- This piece lifts and lowers the cutting unit of a robotic mower, and must hold it at any height without a lock.
- Datum: the upper face of the lower plain bush (8 mm bore, 5.5 mm long), on the axis; plus is up.
- A belt pulley, 8 mm bore and 16 mm long, rests on that face and turns the piece. Its M3 set screw is at +3.5 mm.
- The cutting unit has a brass M8 nut, 10 mm long. It travels between +46 and +92 mm.
- Upper plain bush: 6 mm bore, 4 mm long, its lower face at +94 mm.
- Load: 25 N down from the unit's weight; up to 120 N upward if the mower settles on a stump.
- Damp air, hand-turned a few times a season.
- One per machine, 2,000 a year.

Holding without a lock asks for a shallow thread. A standard M8 with a 1.25 mm pitch has a lead angle of about 3°. Stainless steel on brass needs about 8° before it slips, so the unit stays where it is put. The 120 N is only about 4 MPa in the core.

Stainless 303 suits damp air and turns easily. The journals are 7.94 and 5.94 mm, for free running in the bushes. Above the pulley the shank grows to 10 mm, so the weight rests through the pulley on the lower bush. The upper shoulder stops 0.6 mm below its bush and takes any push from below.

The thread runs from +40 to +93.4 mm, which covers the nut's whole travel, with a 3 mm relief under it. A flat 0.5 mm deep and 6 mm long takes the pulley's set screw.

CAD program (FreeCAD, mm):

```python
"""Height screw. z runs up its axis; the brief's datum, the lower bush's upper face, lies at z = 90 (PULLEY_Z)."""

import FreeCAD as App
import Part
from FreeCAD import Vector

RUNNING_PLAY = 0.06
BUSH_FLANGE_T = 1
CUT_HIGH = 56
EAR_TOP = 128
BRIDGE_Z = CUT_HIGH + EAR_TOP + BUSH_FLANGE_T
PULLEY_Z = 90
PULLEY_L = 16
SCREW_M, SCREW_THREAD_Z, JOURNAL_D, JOURNAL_Z, SHANK_D, TOP_JOURNAL_D, END_PLAY = 8, 130, 8, 84.5, 10, 6, 0.6
SCREW_RELIEF_D, SCREW_RELIEF_L = 6.3, 3


def turn(corners):
    """Revolves a half section of corners (r, z) about z."""
    points = [Vector(r, 0, z) for r, z in corners]
    face = Part.Face(Part.makePolygon(points + points[:1]))
    return face.revolve(Vector(0, 0, 0), Vector(0, 0, 1), 360)


JOURNAL_R, TOP_JOURNAL_R = (JOURNAL_D - RUNNING_PLAY) / 2, (TOP_JOURNAL_D - RUNNING_PLAY) / 2
SPINDLE_FOOT = [(0, JOURNAL_Z), (JOURNAL_R - 0.5, JOURNAL_Z), (JOURNAL_R, JOURNAL_Z + 0.5), (JOURNAL_R, PULLEY_Z + PULLEY_L), (SHANK_D / 2, PULLEY_Z + PULLEY_L)]
SCREW_SHOULDER_Z = BRIDGE_Z - BUSH_FLANGE_T - END_PLAY
SCREW_TOP_Z = BRIDGE_Z + 6
HEIGHT_SCREW = [*SPINDLE_FOOT, (SHANK_D / 2, SCREW_THREAD_Z - SCREW_RELIEF_L), (SCREW_RELIEF_D / 2, SCREW_THREAD_Z - SCREW_RELIEF_L), (SCREW_RELIEF_D / 2, SCREW_THREAD_Z), (SCREW_M / 2, SCREW_THREAD_Z), (SCREW_M / 2, SCREW_SHOULDER_Z - 0.4), (SCREW_M / 2 - 0.4, SCREW_SHOULDER_Z),
                (TOP_JOURNAL_R, SCREW_SHOULDER_Z), (TOP_JOURNAL_R, SCREW_TOP_Z - 0.5), (TOP_JOURNAL_R - 0.5, SCREW_TOP_Z), (0, SCREW_TOP_Z)]
FLAT_DEPTH, FLAT_Z, FLAT_L = 0.5, PULLEY_Z + 3.5, 6


def spindle(corners):
    """A spindle of the height adjuster, with a flat for its pulley's set screw."""
    flat = Part.makeBox(2, JOURNAL_D, FLAT_L, Vector(JOURNAL_R - FLAT_DEPTH, -JOURNAL_D / 2, FLAT_Z - FLAT_L / 2))
    return turn(corners).cut(flat)


result = spindle(HEIGHT_SCREW)
Part.show(result)
```
